This is the left pivot block of a folding handle whose tubes carry vacuum. Measure z inward from the friction face.

An 8 mm stop plate is welded on with its outer face at z 0. A friction disc runs on that face, so no weld may stand proud. A 21.3 mm handle tube stands on the block, its axis crossing at z 22 and leaning 7 degrees inward. It is welded all round before the plate goes on. At z 57 a level tube with a 14.9 mm bore begins. The two tubes are separate air circuits, and neither may leak.

A removable 16 mm pivot stud enters from outside and reaches z 50. It brings 3.4 kN sideways, 2.9 kN of outward pull and 17 N m of torque. The plate brings 157 N m. Thirty a year.

The stud, the plate's seat and the level tube share one axis, so the block is turned from S355 bar: a 30 mm body with 7 mm of wall round the stud.

The bore is blind. Its drill point ends before the shoulder at z 57, and the solid spigot beyond, 14.4 mm in diameter and 8 mm long, plugs the level tube. No air way meets the stud.

The outer end stops at z 4, on a 25 mm seat. The plate slips over that seat after the tube is welded, and its own weld lies inside the plate's bore, 4 mm below the friction face.

The stud sits 46 mm deep. A 6 mm cross hole at z 42, clear of the handle tube, takes a spring pin. Torque and pull together load each of its shear faces with about 1.8 kN. The bore is reamed and the cross hole drilled after welding, so distortion doesn't spoil the fit.

CAD program (build123d, mm):

```python
"""Brake boss."""

from collections import namedtuple
from build123d import *

Section = namedtuple("Section", "type w h wall r", defaults=(0, 0, 0))
Hole = namedtuple("Hole", "at along d depth thread tap_depth", defaults=(None, 0))
X = Vector(1, 0, 0)
Z = Vector(0, 0, 1)
CUT = Mode.SUBTRACT
PIPE = Section("tube", 21.3, 0, 2)
HEAVY_PIPE = PIPE._replace(wall=3.2)
PIVOT_SPIGOT = 8
STOP_T = 8
STUD_D = 16
STUD_IN = 50
CROSS_PIN_D = 6
CROSS_PIN_AT = 42
BRAKE_BOSS_D = 30
BRAKE_BOSS_IN = 57
STOP_SEAT_D = 25
STOP_SUNK = 4


def frame_at(origin, z_dir=Z, x_dir=None):
    return Plane(Vector(origin), x_dir=x_dir, z_dir=z_dir).location


def outline(points, r=0, plane=Plane.XY):
    with BuildSketch() as sketch:
        Polygon(*points, align=None)
        if r:
            fillet(sketch.vertices(), r)
    face = sketch.face()
    return plane * (face if face.normal_at().Z > 0 else -face)


def turned(points, at=Location(), mode=Mode.ADD):
    """A profile of (diameter, z) revolved about z."""
    face = at * outline([(d / 2, z) for d, z in points], plane=Plane.XZ)
    revolve(face, Axis.Z.located(at), mode=mode)


def drill(holes):
    """Drilled holes with the drill's point; threads are plain, at the major diameter."""
    for hole in holes:
        place = frame_at(hole.at, hole.along)
        turned([(0, -1), (hole.d, -1), (hole.d, hole.depth), (0, hole.depth + 0.3 * hole.d)], place, CUT)
        if hole.thread:
            turned([(0, -1), (hole.thread.d, -1), (hole.thread.d, hole.tap_depth), (0, hole.tap_depth)], place, CUT)


PIVOT_SPIGOT_D = HEAVY_PIPE.w - 2 * HEAVY_PIPE.wall - 0.5


def spigot_profile(d, shoulder):
    """The end of a boss that plugs the cross tube."""
    end = shoulder + PIVOT_SPIGOT
    return [(0, end), (PIVOT_SPIGOT_D - 1, end), (PIVOT_SPIGOT_D, end - 0.5), (PIVOT_SPIGOT_D, shoulder), (d, shoulder)]


BRAKE_SPIGOT = spigot_profile(BRAKE_BOSS_D, BRAKE_BOSS_IN)
BRAKE_SEAT = [(STOP_SEAT_D - 1, STOP_SUNK), (STOP_SEAT_D, STOP_SUNK + 0.5), (STOP_SEAT_D, STOP_T), (BRAKE_BOSS_D, STOP_T)]
BRAKE_BORE, BRAKE_BORE_EDGE = Hole((0, 0, STOP_SUNK), Z, STUD_D, STUD_IN - STOP_SUNK + 1.5), 0.5
BRAKE_PIN_HOLES = [Hole((BRAKE_BOSS_D / 2, 0, CROSS_PIN_AT), -X, CROSS_PIN_D, BRAKE_BOSS_D + 1)]

with BuildPart() as boss:  # z runs inward from the friction face; the left tube stands on it, and its blind bore keeps both tubes airtight
    turned([*BRAKE_SPIGOT, *BRAKE_SEAT[::-1], (STUD_D + 2 * BRAKE_BORE_EDGE, STOP_SUNK), (STUD_D, STOP_SUNK + BRAKE_BORE_EDGE), (0, STOP_SUNK + BRAKE_BORE_EDGE)])
    drill([BRAKE_BORE, *BRAKE_PIN_HOLES])

result = boss.part
```
